This bracket carries a drone's rear arm, which folds about a level axis. Take x along that axis, outward, from the bracket's outer face; z up; millimetres.

- Arm's shaft: 5.96 across. Its lug, radius 4 to 5.45, 60° wide and 2.2 long, reaches in from x 0. It swings 86° each way from straight down; the bracket must stop it there.
- Body: wall with an 11.3 hole just behind x 0. Screw bosses, 4.2 across, at (−6, ±7) for 2 mm screws and posts, 3 across, at (−11.3, ±7), all topped at z −1.2. It drops in, then slides outward.
- A sprung cam, 8.8 across, presses outward on the inner end with 42 N. It has two opposite noses, 1.1 high, flanks 0.9 in 20°; at both stops they stand 4° from vertical. It must hold the arm with 0.1 N m.

Worst load: 30 N up, at x 52, 97 off the axis; 6,000 a year.

Bearing, stops, detent and mounting meet in a piece barely 19 mm wide, so I choose metal injection moulding in 420, hardened, with the 6.02 bore ground afterwards.

The barrel is 11 across and 4.6 long. A recess of 232° in its outer end takes the lug: 172° of swing, 60° of lug and a little play. Its ends are the stops, and at 30 N one of them takes 2.9 N m / 4.7 mm = 620 N. The inner end has two V-grooves, up and down, with the noses' slope: 42 N × 2.6 mm a radian gives 0.11 N m.

The ears are 2.4 thick. They run on past the screws to the posts, so an upward load pulls on the screws and can't rock the bracket. Flats under the ears let the barrel pass between the bosses. The necks between barrel and ears, 2.2 × 2.4, are the weak point: about 330 MPa in torsion at 30 N, which is why the steel is hardened.

CAD program (CadQuery, mm):

```python
"""Pivot bracket."""

import math
import cadquery as cq

CAM_D = 8.8
NOSE_ARC = 8
REAR_RAMP = (0.9, 20)
REAR_LOBES = 2
REAR_LEAD = 4
REAR_FOLD = 360 / REAR_LOBES - 2 * REAR_LEAD
SHAFT_D = 6
LUG_R = 3.9
LUG_ARC = 60
LUG_L = 2.2
BRACKET_D, BRACKET_BORE, REAR_PLATEAU, EAR_AT, EAR_T = 11, 6.02, 4.6, (-6, 7), 2.4
HEEL_X, HEEL_D = -11.3, 3  # each ear runs on past its screw and bears on a post, so that thrust cannot rock the bracket on its two screws


def inboard(x):
    """A workplane across the axis at x, that faces -x and has its own x axis down."""
    return cq.Workplane(cq.Plane(origin=(x, 0, 0), xDir=(0, 0, -1), normal=(-1, 0, 0)))


def sector(workplane, r0, r1, arc):
    """A ring's sector about the workplane's +x."""
    angles = [math.radians(a) for a in (-arc / 2, 0, arc / 2)]
    inner, outer = ([(r * math.cos(a), r * math.sin(a)) for a in angles] for r in (r0, r1))
    return (
        workplane.moveTo(*inner[0])
        .threePointArc(inner[1], inner[2])
        .lineTo(*outer[2])
        .threePointArc(outer[1], outer[0])
        .close()
    )


def cam_wedge(ramp):
    """The groove that takes a nose. Its flanks wind about the axis, so that they meet along a line."""
    rise, turn = ramp
    floor = sector(inboard(rise - REAR_PLATEAU), 1, CAM_D, NOSE_ARC)
    return sector(floor.workplane(offset=rise), 1, CAM_D, NOSE_ARC + 2 * turn).loft(ruled=True)


(x, y), half, end = EAR_AT, CAM_D / 2 + 0.35, HEEL_X - HEEL_D / 2

ear = (
    cq.Workplane("XY")
    .polyline([(-2.2, half), (-2.2, BRACKET_D / 2), (x + 1, y + 2.25), (end, y + 2.25), (end, half)])
    .close()
    .moveTo(x, y)
    .circle(1.1)
    .extrude(EAR_T / 2, both=True)
)
bracket = (
    cq.Workplane("YZ")
    .circle(BRACKET_D / 2)
    .circle(BRACKET_BORE / 2)
    .extrude(-REAR_PLATEAU)
    .faces(">X")
    .edges(cq.selectors.RadiusNthSelector(0))
    .chamfer((SHAFT_D - 0.2) / 2 + 0.4 - BRACKET_BORE / 2)
    .union(ear)
    .union(ear.mirror("XZ"))
)

# a flat under each ear lets the barrel slide in between the bosses
flat = (
    cq.Workplane("XY")
    .box(REAR_PLATEAU - 2.2, y - half, BRACKET_D - EAR_T / 2, centered=False)
    .translate((-REAR_PLATEAU, half, -BRACKET_D))
)
bracket = bracket.cut(flat).cut(flat.mirror("XZ"))

wedge = cam_wedge(REAR_RAMP)
for k in range(REAR_LOBES):
    bracket = bracket.cut(wedge.rotate((0, 0, 0), (1, 0, 0), 360 * k / REAR_LOBES))

# the shaft's lug runs in this recess, whose ends are the arm's stops
recess = sector(inboard(0), LUG_R, BRACKET_D, REAR_FOLD + LUG_ARC + 0.2).extrude(LUG_L + 0.2)
result = bracket.cut(recess)
```
